- Closes the lower end of a robot gripper's round body, carries its control board and keeps the board away from the screw heads in the robot flange below.
- Datum: body axis, with height 0 on the flange's upper face.
- The body has a 70 mm recess whose shoulder lies 2.5 mm up, with six M3 threads on a 61 mm circle, the first at 30 degrees. The flange leaves no room for heads under the plate.
- The board has three 2.7 mm holes on a 22 mm radius, at 90, 210 and 330 degrees.
- The motor driver on top of the board at (−12.5, 0) must lose its heat through the board and a 12 × 12 × 1 mm soft pad beneath it, which the board squeezes by a fifth.
- Indoors, 0 to 40 °C; 400 a year.

Heat and height decide this piece. Aluminium 6061 spreads the driver's heat into the body, and milling leaves the plate and its board posts in one piece.

The disc is 69.9 mm across and 2.5 mm thick, so it fills the recess down to the flange. Three posts, 5.5 mm across, stand 0.8 mm high: a 1 mm pad under the board is then squeezed by 0.2 mm, the fifth that was asked. The posts also give the M2.5 threads 3.3 mm of length, about seven turns, where the plate alone gives 2.5 mm.

The six M3 holes are countersunk from below because no head may stand out. Each countersink is 1.7 mm deep and leaves 0.8 mm of straight hole. The upper edge has a 0.3 mm chamfer to find the recess. Posts, rim and threads are cut from the board's side and the countersinks from the other.

The part in build123d (millimetres):

```python
"""Base plate. Closes the body above the wrist flange, carries the board and shields it from the flange's screws.
The flange's upper face, height 0 in the brief, lies at z = 12.5 here"""

import math
from build123d import *

def polar(start, length, angle, across=0):
    """The point that lies length from start at that angle, and across to the left of that line."""
    c, s = math.cos(math.radians(angle)), math.sin(math.radians(angle))
    return start[0] + length * c - across * s, start[1] + length * s + across * c


ORIGIN = (0, 0)
LEAD_IN = 0.3
SLIP = 0.04
CLEARANCE = {2.5: 2.9, 3: 3.4, 4: 4.5, 6: 6.6}
COUNTERSINK_D = 6.72  # ISO 10642 M3
BASE_D = 70
BASE_Z = 12.5
BASE_T = 2.5
BASE_PCD = 61
BASE_TOP, BASE_ANGLES = BASE_Z + BASE_T, range(30, 360, 60)
POST_D = 5.5
POST_H = 0.8
BOARD_SCREWS = [polar(ORIGIN, 22, angle) for angle in (90, 210, 330)]
BOARD_Z = BASE_TOP + POST_H
DOWN, UP = (Align.CENTER, Align.CENTER, Align.MAX), (Align.CENTER, Align.CENTER, Align.MIN)


def top(point, z):
    return Plane((*point, z), z_dir=(0, 0, 1))


def bottom(point, z):
    return Plane((*point, z), z_dir=(0, 0, -1))


def hole(place, d, depth, lead=LEAD_IN):
    with Locations(place):
        Cylinder(d / 2, depth, align=DOWN, mode=Mode.SUBTRACT)
        if lead:
            Cone(d / 2, d / 2 + lead, lead, align=DOWN, mode=Mode.SUBTRACT)


def countersunk_hole(place, depth, proud=0):
    """For an M3 screw whose head lies at place; the face may stand proud of it."""
    hole(place.offset(proud), CLEARANCE[3], depth + proud, (COUNTERSINK_D - CLEARANCE[3]) / 2 + proud)


def turned(profile):
    """The half section of a turned piece, from (diameter, z) corners."""
    with BuildSketch(Plane.XZ) as section:
        Polygon(*[(d / 2, z) for d, z in profile], align=None)
    return section.sketch


def base_profile():
    d = BASE_D - 2 * SLIP
    return [(d, BASE_Z), (d, BASE_TOP - LEAD_IN), (d - 2 * LEAD_IN, BASE_TOP)]


with BuildPart() as plate:
    revolve(turned([(0, BASE_Z), *base_profile(), (0, BASE_TOP)]), Axis.Z)
    with Locations(*[(x, y, BASE_TOP) for x, y in BOARD_SCREWS]):
        Cylinder(POST_D / 2, POST_H, align=UP)
    for point in BOARD_SCREWS:
        hole(top(point, BOARD_Z), 2.5, BOARD_Z - BASE_Z, 0)
    for angle in BASE_ANGLES:
        countersunk_hole(bottom(polar(ORIGIN, BASE_PCD / 2, angle), BASE_Z), BASE_T)

result = plate.part
```
